Twenty-four battery cells stand in a steel tray in six columns of four, and must not shift or chafe. This part fills a lengthwise gap beside a column. Cross sheets fill the gaps between rows.

Datum: the part's middle, on the tray's floor.

- Each cell is 212 mm long and 310 mm high. All gaps but those at the columns' ends are 5 mm, so a column is 863 mm long.
- At the columns' ends, a sheet 8 mm thick fills the space to each of the tray's end walls. These two end sheets go in before all others and stand 863 mm apart; they are chosen by thickness, to take up the scatter in the cells' length.
- The three cross sheets are 5 mm thick, at 0 and ±217 mm. They cross the five inner gaps, where they go in first, and are slotted there from the top down to 151.5 mm. They end short of the two outermost gaps.
- The tray's sides have air slots of 120 x 40 mm, 155 mm up, at ±108.5 and ±325.5 mm. They must stay open.
- The cells' lids must stand free.
- Side force in turns and stops is under 0.5 kN. Acid mist is possible.
- Seven to a battery, 420 a year.

Polypropylene stands up to acid and insulates, and 5 mm sheet fills the gap without further work. A laser cuts it, so slots and windows cost no tooling.

The sheet is 858 mm long, 5 mm shorter than the column. The end sheets stand 863 mm apart, so a sheet as long as the column would have no play lengthwise, and where short cells call for thicker end sheets it wouldn't go in. At 858 mm it goes in as long as the column is less than 5 mm short. In such a column a cross sheet can also stand up to 2.5 mm out of place, and notches 6 mm wide would leave it only 0.5 mm each way. So they are 10 mm wide, which leaves it 2.5 mm. At 305 mm high it ends 5 mm below the cells' tops. In the inner gaps the cross sheets are already in place, so this one comes down over them: three notches reach up from its lower edge to 153.5 mm. The cross sheets' slots begin at 151.5, so there are 2 mm of play, and both kinds stand on the floor.

Four windows of 120 x 40 mm match the tray's air slots. Only the two outermost sheets need them, and only the five inner ones need notches, but cutting both in all seven keeps one outline. The outermost two are chosen by thickness, to take up the cells' scatter. The force is spread over a cell's whole side, so the windows don't weaken the packing.

The part in build123d (millimetres):

```python
"""Long packer, drawn lying flat: x runs along the column, y = 0 is the edge that stands on the tray's floor, and one face lies on z = 0."""

from build123d import *

CELL_L = 212
CELL_H = 310
ROWS = 4
CELL_GAP = 5
PACKER_H = 305
PACKER_PLAY = 5  # lengthwise, between the end sheets and in the notches: short cells bring both out of place
CELL_PITCH_Y = CELL_L + CELL_GAP
TRAY_VENT = (120, 40)
STACK_L = ROWS * CELL_PITCH_Y - CELL_GAP
ROW_GAPS = [(k - ROWS / 2) * CELL_PITCH_Y for k in range(1, ROWS)]
length = STACK_L - PACKER_PLAY
notches = ROW_GAPS
edge = 0
windows = ROWS

with BuildPart() as sheet:
    with BuildSketch():
        Rectangle(length, PACKER_H, align=(Align.CENTER, Align.MIN))
        with Locations(*[(along, edge) for along in notches]):
            Rectangle(CELL_GAP + PACKER_PLAY, PACKER_H + 2, mode=Mode.SUBTRACT)
        if windows:
            with Locations((0, CELL_H / 2)):
                with GridLocations(CELL_PITCH_Y, 0, windows, 1):
                    SlotOverall(*TRAY_VENT, mode=Mode.SUBTRACT)
    extrude(amount=CELL_GAP)

result = sheet.part
```
